Small pneumatic wheels on a field robot have rims split at mid-width, so that the tyre goes on without levers. This is the half next to the hub; 200 are needed a year. From the split plane and the axle line, the tyre wants a seat 100 mm in diameter and a flange 27.5 mm from the plane. The hub has a 39.8 mm spigot and a flat face 88 mm in diameter. On a 70 mm circle it takes four M8 wheel screws and, midway between them, four M6 screws that close the two halves; their nuts lie sunk in 13 mm holes in the hub's face. A wheel carries 530 N, with up to 425 N sideways at the ground, 130 mm below the axle, and 120 N m of drive. It runs in mud and wet grass.

A dish with a turned-out lip can be pressed or spun. Two hundred a year will not pay for a press tool, while spinning needs only a chuck. DC01 is soft enough to spin, and paint keeps the wet off.

The sheet is 1.5 mm. The disc lies on the split plane and its wall forms the 100 mm seat. The lip starts 27.5 mm out and reaches 122 mm in diameter, so it holds the tyre's bead with 11 mm of height.

The sideways force puts 425 N × 130 mm = 55 N m on the disc. Thin sheet can take that because the hub's face backs it out to 88 mm, and the wall begins at 97 mm inside: only 4.5 mm is unsupported all round.

A 40 mm centre hole locates on the spigot. The screws have 9 and 6.6 mm holes, drilled after spinning.

The part in OpenSCAD (millimetres):

```openscad
// Inner rim half.

$fn = 240;

BEAD_D = 100;
BEAD_W = 55;
RIM_T = 1.5;
RIM_LIP = 11;
HUB_PILOT = 40;
WHEEL_PCD = 70;
ARC_STEPS = 24;

function heading(a, b) = atan2(b[1] - a[1], b[0] - a[0]);
function right(angle) = [sin(angle), -cos(angle)];
function point(corner) = [corner[0], corner[1]];

// Points of the arc at corner b, between its neighbours a and c.
function rounded_corner(a, b, c, inset) =
    let (
        first = heading(a, b),
        turn = heading(b, c) - first,
        reach = b[2] * tan(abs(turn) / 2),
        r = sign(turn) * b[2],
        centre = point(b) - reach * [cos(first), sin(first)] - r * right(first)
    )
    [for (i = [0:ARC_STEPS]) centre + (r + inset) * right(first + turn * i / ARC_STEPS)];

// A line through corners [u, v, radius], moved to its right by inset.
function rounded_line(corners, inset = 0) =
    let (n = len(corners))
    concat(
        [point(corners[0]) + inset * right(heading(corners[0], corners[1]))],
        [for (k = [1:n - 2])
            for (p = rounded_corner(corners[k - 1], corners[k], corners[k + 1], inset)) p],
        [point(corners[n - 1]) + inset * right(heading(corners[n - 2], corners[n - 1]))]
    );

function reversed(list) = [for (i = [len(list) - 1:-1:0]) list[i]];

// Holes through the web, at these places.
module drill(places, d) {
    for (p = places)
        translate([p[0], p[1], -2])
            cylinder(d = d, h = RIM_T + 3);
}

WHEEL_SCREWS = [for (a = [45:90:315]) WHEEL_PCD / 2 * [cos(a), sin(a)]];
RIM_SCREWS = [for (a = [0:90:270]) WHEEL_PCD / 2 * [cos(a), sin(a)]];
RIM_LINE = [
    [HUB_PILOT / 2, RIM_T, 0],
    [BEAD_D / 2 - RIM_T, RIM_T, 3],
    [BEAD_D / 2 - RIM_T, BEAD_W / 2 + RIM_T, 4],
    [BEAD_D / 2 + RIM_LIP, BEAD_W / 2 + RIM_T + 1, 0]
];

difference() {
    rotate_extrude()
        polygon(concat(rounded_line(RIM_LINE, RIM_T), reversed(rounded_line(RIM_LINE))));
    drill(WHEEL_SCREWS, 9);
    drill(RIM_SCREWS, 6.6);
}
```
